The idle end of a vacuum's brush roller runs in a small ball bearing. This part holds the bearing in the brush head, and must come out downward with the roller for cleaning.

Datum: roller axis and the inner face of the head's end wall; outward is positive.
- Wall 3.2 mm thick at its foot and 2.4 mm at the slot's top, with a slot open below: 16.1 mm wide at the top, 16.4 mm at the mouth. Its flat top is 8.05 mm above the axis. A removable guard closes it 8.1 mm below.
- Bearing 4 × 9 × 4 mm, from 1 to 5 mm; inner ring 5.6 mm outside.
- The roller's shaft comes from inside, 5.2 mm thick up to the bearing.
- A turning felt face lies at −2 mm.
- The part must not pass outward through the slot or turn in it.
- Radial load 12.5 N when the roller jams, at up to 1,200 rpm otherwise.
- 50,000 a year.

A square body cannot turn in a straight slot, so the block is 16 mm square with rounded corners, 0.1 mm narrower than the slot's top. It is 6 mm thick. A 20 mm square flange, 1.5 mm thick, lies inside the wall and stops it from passing outward. It stays 0.3 mm clear of the felt.

The load is small: 12.5 / (9 × 4) = 0.35 MPa under the bearing. Moulded ABS carries that easily.

The bearing's pocket opens outward. It starts at 9.02 mm and narrows to about 8.93 mm, so the ring slips in and is gripped as it goes home. The hole behind is 6.8 mm. It leaves a 1.1 mm shoulder for the outer ring, and clears both the inner ring and the shaft. The wall round the bearing is 3.4 mm at its thinnest, stiff enough to keep the pocket round.

CAD program (build123d, mm):

```python
"""Bearing block, on the roller's axis; +z points outward. z = 0 is the flange's outer face, 0.2 mm inside the head's end wall, so the brief's datum lies at z = 0.2."""

from build123d import *

DRAFT, BORE_DRAFT = 0.7, 0.55
BLOCK = 16


def disc(d, *at):
    with BuildSketch() as s:
        with Locations(*at or [(0, 0)]):
            Circle(d / 2)
    return s.sketch


def rect(u0, u1, v0, v1, r=0):
    with BuildSketch() as s:
        with Locations(((u0 + u1) / 2, (v0 + v1) / 2)):
            Rectangle(abs(u1 - u0), abs(v1 - v0))
        if r:
            fillet(s.vertices(), r)
    return s.sketch


def oblong(w, h, r=0, at=(0, 0)):
    return rect(at[0] - w / 2, at[0] + w / 2, at[1] - h / 2, at[1] + h / 2, r)


def prism(sketch, start, end, taper=DRAFT, along="Z"):
    """The sketch, (x, y) along Z, (y, z) along X or (x, z) along Y, extruded from start to end. It narrows toward the end."""
    plane, sign = {"Z": (Plane.XY, 1), "X": (Plane.YZ, 1), "Y": (Plane.XZ, -1)}[along]
    base, way = plane.offset(sign * start), plane.z_dir * sign * (end - start)
    solids = [Solid.extrude(base * face, way) for face in sketch.faces()]
    if taper:
        neutral = Plane(base.origin, z_dir=way)
        solids = [s.draft([f for f in s.faces() if abs(f.normal_at().dot(plane.z_dir)) < 0.5], neutral, taper) for s in solids]
    return solids


def pad(sketch, start, end, taper=DRAFT, along="Z"):
    add(prism(sketch, start, end, taper, along))


def pocket(sketch, start, end, taper=DRAFT, along="Z"):
    add(prism(sketch, start, end, taper, along), mode=Mode.SUBTRACT)


def holes(d, places, start, end, along="Z"):
    pocket(disc(d, *places), start, end, 0, along)


with BuildPart() as p:
    pad(oblong(BLOCK + 4, BLOCK + 4, 6), 0, -1.5, 0)
    pad(oblong(BLOCK, BLOCK, 5.5), 0, 6)
    holes(6.8, [(0, 0)], -1.5, 1.2)
    pocket(disc(9.02), 6, 1.2, BORE_DRAFT)

result = p.part
```
